This is the fixed face that a motor brake's lining is squeezed against. Zero is that friction face; the motor lies behind it.

The lining runs from 60 to 77 mm in diameter and presses with 113 N. In front, three spacers, 5 mm across, stand on an 84 mm circle at 30°, 150° and 270°; M3 screws go through them into the brake's body. Behind, a housing ledge with an 88 mm bore begins at 3.3 mm. The surrounding bore is 96 mm. A 47 mm rotor carrier turns in the centre at 3,000 rpm, and two 1 mm wires pass at 210°, 45.7 mm from the axis, through a 9 mm wide cut in the ledge.

Lining dust should be kept out of the motor as far as possible. Make 800 a year.

Friction face and dust shield are one flat ring here. It is cut by laser from S235 and ground on the lining's side, so the lining beds evenly.

The ledge allows 3.3 mm. I use 2.8 mm, which leaves a 0.5 mm slit that dust has to find. A cap screw's head would hit the ledge, so the three M3 screws are countersunk flush. The cone is about 1.7 mm deep, with 1.1 mm of straight hole under it.

The 48.5 mm bore runs 0.75 mm from the carrier: close enough to hold back dust, wide enough never to touch. Outside, 93 mm overlaps the ledge by 2.5 mm a side and still drops easily into the 96 mm bore. One 6 mm notch in the rim passes the wires. It is the widest gap in the shield.

CAD program (CadQuery, mm):

```python
"""Brake plate."""

import cadquery as cq

CLEAR = {2: 2.4, 2.5: 2.9, 3: 3.4, 4: 4.5}
SINK_D = 6.72  # ISO 10642, M3
BRAKE_R = 42
SPACERS = (BRAKE_R, 3, 30)
BRAKE_PLATE_T = 2.8
ARMATURE_D = 93
BRAKE_PLATE_BORE_D = 48.5  # the plate runs close to the carrier inside and to the housing's ledge outside, and keeps the dust from the motor
LEAD_ANGLE = 210
LEAD_NOTCH_W = 6
LEAD_NOTCH_R = 44.5


def lead_notch():
    return (
        cq.Workplane("XY")
        .polarArray(LEAD_NOTCH_R + LEAD_NOTCH_W / 2, LEAD_ANGLE, 360, 1)
        .slot2D(2 * LEAD_NOTCH_W, LEAD_NOTCH_W)
        .extrude(BRAKE_PLATE_T)
    )


radius, count, first = SPACERS

plate = (
    cq.Workplane("XY")
    .circle(ARMATURE_D / 2)
    .circle(BRAKE_PLATE_BORE_D / 2)
    .extrude(BRAKE_PLATE_T)
    .cut(lead_notch())
    .faces(">Z")
    .workplane(origin=(0, 0, BRAKE_PLATE_T))
    .polarArray(radius, first, 360, count)
    .cskHole(CLEAR[3], SINK_D, 90)
)

result = plate
```
